Dirt container for a floor robot: 0.4 litre or more, pulled out backward by hand, its fill visible, likely to be dropped. 50,000 a year.

Datum: floor under the robot's centre, +y rear.

- Bay: floor z = 12 as far as y = 120, guides x = ±77.8 up to z = 20, side walls x = ±81, stops y = 55.2, ceiling z = 62, body radius 160.
- Dirt enters from the front, x ±39, z 22 to 40.
- Filter frame: x ±75.8, y 57.3 to 114, underside z = 42; its spout leaves forward, x ±42.6, above z = 45.
- Lid, 2 thick, on a rim at z = 59.6. Its hooks, 14 wide at y = 95, hang outside and catch 10 below the rim.
- Latch plate: 27.6 wide, y 154.2 to 156.5, moves down 4. Spring 5 across at y = 151, from z = 36 to 52; guide screw (2.2) at y = 145.2.
- With its front caster on a sill of 10 mm the robot tips back 4.9° about its wheels' axle, y = 6, z = 32.5.

Visible fill and drops call for smoked polycarbonate, moulded with walls of 2.

The tub fills the bay: 156 wide at the rim and 155 at the floor, between the guides, and from y = 55.1 to radius 159.5. Under the filter frame and behind it this leaves about 0.45 litre. The mouth, 76 x 17, lies inside the dirt's inlet and is formed by a slide. A notch above it takes the filter's spout. Ribs carry the frame at z = 42.

At the rear a shelf at z = 36 holds the latch, with a post for the spring and a boss for the guide screw. The space beneath the shelf is open below as a finger grip. Ledges on the flanks catch the lid's hooks.

From radius 145 the underside rises at 21°. Tipped by 4.9°, the bin then clears the floor by only about 0.3 mm at its lowest point, where a flat one would foul it by about 0.9. The front edge is bevelled at 30°, so the bin finds its way over the bay's floor.

CAD program (FreeCAD, mm):

```python
"""Bin."""

import FreeCAD as App
import Part
from FreeCAD import Vector
import math

SIDES = (1, -1)  # left, right


def lean(height, angle):
    """How far a face that leans by this angle moves over a height."""
    return height * math.tan(math.radians(angle))


def both(*places):
    """The places, and their mirror images across the centre line."""
    return [(side * x, y) for x, y in places for side in SIDES]


WALL = 2
DRAFT = 0.6
SHUT_OFF = 3  # lean of the edges along which a mould's halves shut on each other
FILLET = 1
PILOT_S = 1.75
BOSS_S = 4.6
R_BODY = 160
Z_FLOOR = 10
BAY_X = 81
Y_BAY = 52
THROAT_X = 40
Z_GUARD = 4.5
GUARD_WINDOW = (-74, 74, 4, 36)
SCOOP = (GUARD_WINDOW[3], Z_GUARD + 0.5), (41.7, Z_FLOOR), (51.3, 22)  # (y, z) along the ramp that the dirt climbs; its top sets the mouth's lower edge
Z_DUCT = 45
BIN_X, Y_BIN, R_BIN, Z_BIN, Z_BIN_LID = 78, Y_BAY + 3.1, R_BODY - 0.5, Z_FLOOR + WALL, 59.6
MOUTH = (SCOOP[2][1], 39)
BIN_LEAD_IN, R_BIN_HEEL, BIN_HEEL_RISE = 2.5, 145, 21  # its tail rises by this angle, and clears the floor while the caster is on a sill of 10
Z_FRAME = 42
Y_FRAME = 114
SPOUT_X = THROAT_X + WALL + 0.6
Z_FRAME_RIM = Z_BIN_LID - 1.4
LID_CATCH_Y, LID_CATCH_W, LID_CATCH_H = 95, 14, 10
Z_SHELF = 36
Z_LATCH_SEAT = 52
Y_LATCH = (154.2, 156.5)
LATCH_SCREW, LATCH_SPRING = (0, 145.2), (0, 151)


def outline(*points):
    """A flat face through corners (x, y, z)."""
    corners = [Vector(*p) for p in points]
    return Part.Face(Part.makePolygon(corners + corners[:1]))


def rect(x0, x1, y0, y1, z, r=0):
    """A rectangular wire at height z, with rounded corners if r is given."""
    if not r:
        return Part.makePolygon([Vector(x0, y0, z), Vector(x1, y0, z), Vector(x1, y1, z), Vector(x0, y1, z), Vector(x0, y0, z)])
    m = r * (1 - math.sqrt(0.5))
    p = [Vector(x, y, z) for x, y in (
        (x0 + r, y0), (x1 - r, y0), (x1 - m, y0 + m),
        (x1, y0 + r), (x1, y1 - r), (x1 - m, y1 - m),
        (x1 - r, y1), (x0 + r, y1), (x0 + m, y1 - m),
        (x0, y1 - r), (x0, y0 + r), (x0 + m, y0 + m))]
    edges = []
    for k in (0, 3, 6, 9):
        edges.append(Part.LineSegment(p[k], p[k + 1]).toShape())
        edges.append(Part.Arc(p[k + 1], p[k + 2], p[(k + 3) % 12]).toShape())
    return Part.Wire(edges)


def prism(x0, x1, y0, y1, z0, z1, r=0, angle=DRAFT):
    """A block from z0, where it has its size, to z1; it narrows on the way by the draft angle."""
    d = lean(abs(z1 - z0), angle)
    end = rect(x0 + d, x1 - d, y0 + d, y1 - d, z1, r - d if r else 0)
    return Part.makeLoft([rect(x0, x1, y0, y1, z0, r), end], True, True)


def plates(w, h, z0, z1, *places):
    return [prism(x - w / 2, x + w / 2, y - h / 2, y + h / 2, z0, z1) for x, y in places]


def disc(d, x, y, z0, z1, angle=DRAFT):
    """A round prism, which narrows from z0 to z1."""
    height = abs(z1 - z0)
    return Part.makeCone(d / 2, d / 2 - lean(height, angle), height, Vector(x, y, z0), Vector(0, 0, z1 - z0))


def creases(shape, low=45, high=180):
    """The edges at which a solid's faces turn by more than low and at most high degrees."""
    found = []
    for edge in shape.Edges:
        middle = edge.valueAt((edge.FirstParameter + edge.LastParameter) / 2)
        ways = [face.normalAt(*face.Surface.parameter(middle))
                for face in shape.Faces if any(e.isSame(edge) for e in face.Edges)]
        if low < math.degrees(ways[0].getAngle(ways[-1])) <= high:
            found.append(edge)
    return found


def spun(*corners):
    """The solid that a profile of (radius, z) corners sweeps about z."""
    return outline(*[(r, 0, z) for r, z in corners]).revolve(Vector(0, 0, 0), Vector(0, 0, 1), 360)


def pilot(d, place, mouth, end):
    """Blind hole for a thread-forming screw, with a lead-in."""
    lead = mouth + math.copysign(0.4, end - mouth)
    pin = spun((0, mouth), (d / 2 + 0.3, mouth), (d / 2, lead), (d / 2 - lean(abs(end - lead), DRAFT), end), (0, end))
    return pin.translated(Vector(place[0], place[1], 0))


def bin_body(z_end, inset=0):
    """The bin's plan, drawn in by the inset, from the lid down to z_end."""
    sides = prism(inset - BIN_X, BIN_X - inset, Y_BIN + inset, 200, Z_BIN_LID, z_end, 3.5 - inset / 2)
    return sides.common(disc(2 * (R_BIN - inset), 0, 0, Z_BIN_LID, z_end))


def bin_bevels(lift=0):
    """What comes off the bin's underside: a lead-in of 30 degrees along its front, and its rising tail."""
    z, y, run = Z_BIN - 2 + lift, Y_BIN + 0.5, 1 / math.tan(math.radians(30))
    heel = R_BIN_HEEL - 2 / math.tan(math.radians(BIN_HEEL_RISE))
    front = outline((-BAY_X, y + (BIN_LEAD_IN + 2) * run, z), (-BAY_X, y - run, z), (-BAY_X, y - run, z + BIN_LEAD_IN + 3))
    return [front.extrude(Vector(2 * BAY_X, 0, 0)),
            spun((heel, z), (heel + 30, z), (heel + 30, z + lean(30, BIN_HEEL_RISE)))]


def bin_room():
    return bin_body(Z_BIN + WALL, WALL).cut(bin_bevels(WALL + 0.2))


def bin_mouth():
    mouth = prism(-THROAT_X + 2, THROAT_X - 2, MOUTH[0], MOUTH[1], -Y_BIN - 6, -Y_BIN + 40, 6, -1)
    mouth.rotate(Vector(0, 0, 0), Vector(1, 0, 0), 90)
    return mouth


def bin_notches():
    """The notch for the filter frame's spout in the front wall, and the latch's window in the rear wall."""
    x = SPOUT_X + 0.1 - lean(Z_FRAME_RIM - Z_DUCT + 0.2, SHUT_OFF)
    top = 10.3 + lean(Z_BIN_LID - Z_FRAME, SHUT_OFF)
    y = Y_LATCH[0]
    window = outline((10.3, y, Z_FRAME), (top, y, Z_BIN_LID), (-top, y, Z_BIN_LID), (-10.3, y, Z_FRAME))
    return [prism(-x, x, Y_BIN - 30, Y_BIN + 4, Z_DUCT - 0.2, Z_BIN_LID, angle=-SHUT_OFF),
            window.extrude(Vector(0, 200 - y, 0))]


floor = Z_BIN + WALL

dust_room = bin_room().cut(prism(-22, 22, 138, 200, Z_BIN, Z_BIN_LID, 3)).removeSplitter().Solids[0]
dust_room = dust_room.makeFillet(3 * FILLET, creases(dust_room, 10, 45)).Solids[0]
dust_room = dust_room.makeFillet(FILLET, [e for e in creases(dust_room) if e.CenterOfMass.z < Z_BIN_LID - 1])

latch_room = bin_room().common(prism(-19.6, 19.6, 140.4, 200, Z_BIN_LID, Z_SHELF, 1.5)).removeSplitter().Solids[0]
latch_room = latch_room.makeFillet(FILLET, [e for e in creases(latch_room) if e.CenterOfMass.z < Z_BIN_LID - 1])

grip = prism(-20, 20, 140, 200, Z_BIN, Z_SHELF - WALL, 1.5)  # finger grip
grip = grip.makeFillet(FILLET, [e for e in grip.Edges if e.CenterOfMass.z > Z_SHELF - WALL - 0.01])

tub = bin_body(Z_BIN)
tub = tub.fuse(plates(2.4, LID_CATCH_W + 4, Z_BIN_LID, Z_BIN_LID - LID_CATCH_H, *both((BIN_X - 0.25, LID_CATCH_Y)))).removeSplitter()  # the lid's hooks snap under these
tub = tub.cut([dust_room, latch_room, bin_mouth(), *bin_notches(), *bin_bevels()]).removeSplitter()
tub = tub.cut(grip).removeSplitter()

pads = plates(5, 1.7, floor, Z_FRAME, *both((BIN_X - 4.1, 64), (BIN_X - 4.1, 106)))  # carry the filter frame
pads += plates(4, 2, floor, Z_FRAME + 6, *both((BIN_X - 3.4, Y_FRAME + 1)))
pads += plates(9.4, 2.6, Z_SHELF, Z_BIN_LID - 2, *both((15.6, Y_LATCH[0] - 1.35)))  # guide the latch
pads += plates(1.8, 4, Z_SHELF, Z_BIN_LID - 2, *both((15, Y_LATCH[0] + 1)))
pads.append(disc(BOSS_S + 0.3, *LATCH_SCREW, Z_SHELF, Z_LATCH_SEAT + WALL))
pads.append(disc(3.6, *LATCH_SPRING, Z_SHELF, Z_SHELF + 8, 2))
tub = tub.fuse(pads).removeSplitter()
tub = tub.cut(pilot(PILOT_S, LATCH_SCREW, Z_LATCH_SEAT + WALL, Z_SHELF)).removeSplitter()

result = tub
Part.show(result)
```
